Each motor pod of a drone is an open aluminium cup with a speed controller inside. Something has to close it against rain from above, carry the controller, and get rid of its heat, about 15 W.

Origin on the motor's axis, x outward along the arm, mm. The cup's rim is a 92 circle, drawn out by tangents to a flat neck at x −47 that is 52 wide. Three M3 threads in the rim lie on an 83 circle, at 30°, 150° and 270°. The controller, 48 × 34 × 10 and 45 g, has M3 threads in its flat face at (±18, 0) and hangs below. The propeller turns under the pod and draws air down past it.

The piece comes off whenever a motor is exchanged on site. It must not stand out past the cup. 300 a year.

The heat decides the material. A nylon lid would keep the rain out but would insulate the controller, so the lid is aluminium and the controller's flat face is screwed straight to it. Its area is 68 cm². If the air drawn past takes 50 W/m²K, 15 W raise it by 15 / (50 × 0.0068) = 44 K. That film value is an assumption, to be tested in hover.

A flat blank is enough: 1.5 mm 5052 sheet, laser-cut, tumbled to take off the burr, and anodised. It weighs about 27 g.

The outline follows the cup's rim but stays 0.3 mm inside it, so no edge stands out when the screws sit to one side of their holes. All five holes are 3.4 mm: three hold the lid down, two hold the controller. Lid and controller come away together, which brings the plugs into reach.

CAD program (CadQuery, mm):

```python
"""Pod lid. It shuts the pod and cools the speed controller."""

import math
import cadquery as cq


def sin(degrees):
    return math.sin(math.radians(degrees))


def cos(degrees):
    return math.cos(math.radians(degrees))


def ring(diameter, count, first=0):
    return [(diameter / 2 * cos(first + 360 * k / count), diameter / 2 * sin(first + 360 * k / count)) for k in range(count)]


CLEAR = {3: 3.4, 4: 4.5}
POD_D = 92
NECK_X = -47
NECK_Y = 26
LID_T = 1.5
LID_SCREWS = ring(83, 3, 30)
ESC_SCREWS = [(-18, 0), (18, 0)]


def pod_outline(inset=0):
    """The pod's drop shape, from the flat at its neck round the motor."""
    r, x, y = POD_D / 2 - inset, NECK_X + inset, NECK_Y - inset
    touch = math.degrees(math.atan2(y, x) - math.acos(r / math.hypot(x, y)))
    side = (r * cos(touch), r * sin(touch))
    return (
        cq.Workplane("XY")
        .moveTo(*side)
        .lineTo(x, y)
        .lineTo(x, -y)
        .lineTo(side[0], -side[1])
        .threePointArc((r, 0), side)
        .close()
    )


lid = (
    pod_outline(0.3)
    .extrude(LID_T)
    .faces(">Z")
    .workplane(origin=(0, 0, 0))
    .pushPoints(LID_SCREWS + ESC_SCREWS)
    .hole(CLEAR[3])
)

result = lid
```
